- This is the visible face of a laboratory pump's sloping control panel. It colours the panel, names the keys and frames display and lamps.
- It lies on a clear film that is already stuck to the steel and runs unbroken over display and lamps, so it need not seal them. The film is open at the keys; there the keypad seals against the steel from behind.
- Datum: middle of the panel's lower edge; x sideways, s up the slope, in mm.
- Keys pass through it, with 1.2 mm corners. Four are 8 wide and 14 high, at s 22.3, x -65.2, -53.2, -41.2 and -29.2. Five are 14 wide and 8 high, at s 26.5, x -11, 8, 27, 46 and 65.
- Display: 46 x 15 at x -47.5, s 45.
- Lamps, 3.4 across: x -18 and 1 at s 38, 45 and 52; x 23 and 49.7 at s 38.
- To be hidden: 4.2 mm standoff ends at s 60, x -74, 0 and 74.
- A label ends at s 13.2; the flat ends at s 75.9.
- Wiped with water or 70% ethanol. 3,000 a year.

Because the clear film below keeps liquid out at display and lamps, and the keypad does so at the keys, this layer can simply be cut open wherever something must be seen or pressed. I use 0.25 mm polyester film with adhesive on its back, printed and die-cut. Polyester stands wiping with ethanol.

The outline is 157 x 50.5 mm, from s 13.25 to 63.75. It starts just above the label, and covers the three standoff ends with 2.4 mm to spare at the sides and 1.6 mm at the top.

Key openings are 14.6 x 8.6 mm, which leaves at least 0.3 mm round each key, so that a key doesn't rub on the film's edge. The display's opening is 46 x 15 mm, and the lamps have 3.4 mm holes.

The narrowest strip between two openings, between the upright keys, is 12 - 8.6 = 3.4 mm. Below the upright keys only 15 - 13.25 = 1.75 mm is left to the film's edge, so it needs care there as it is laid on.

The model, in CadQuery:

```python
"""Overlay."""

import cadquery as cq

FILM = 0.25
OVERLAY = (157, 50.5)
OVERLAY_S = 38.5
WINDOW = (46, 15)
WINDOW_AT = (-47.5, 45)
KEY = (14, 8)
KEY_R = 1.2
KEY_PLAY = 0.3
DIGIT_KEYS = [(-65.2 + 12 * i, 22.3) for i in range(4)]
MODE_KEYS = [(-11 + 19 * i, 26.5) for i in range(5)]
LAMP_HOLE, LAMPS = 3.4, [(x, 38 + 7 * i) for x in (-18, 1) for i in range(3)] + [(23, 38), (49.7, 38)]


def rounded_openings(points, width, height, radius):
    return (
        cq.Workplane("XY")
        .pushPoints(points)
        .rect(width, height)
        .extrude(FILM)
        .edges("|Z")
        .fillet(radius)
    )


def key_openings():
    length, width = KEY[0] + 2 * KEY_PLAY, KEY[1] + 2 * KEY_PLAY
    digits = rounded_openings(DIGIT_KEYS, width, length, KEY_R + KEY_PLAY)
    modes = rounded_openings(MODE_KEYS, length, width, KEY_R + KEY_PLAY)
    return digits.union(modes)


def panel_openings():
    """Openings for display, keys and lamps."""
    window = rounded_openings([WINDOW_AT], *WINDOW, 1)
    lamps = cq.Workplane("XY").pushPoints(LAMPS).circle(LAMP_HOLE / 2).extrude(FILM)
    return key_openings().union(window).union(lamps)


openings = panel_openings()

film = (
    cq.Workplane("XY", origin=(0, OVERLAY_S, 0))
    .rect(*OVERLAY)
    .extrude(FILM)
    .edges("|Z")
    .fillet(1)
    .cut(openings)
)

result = film
```
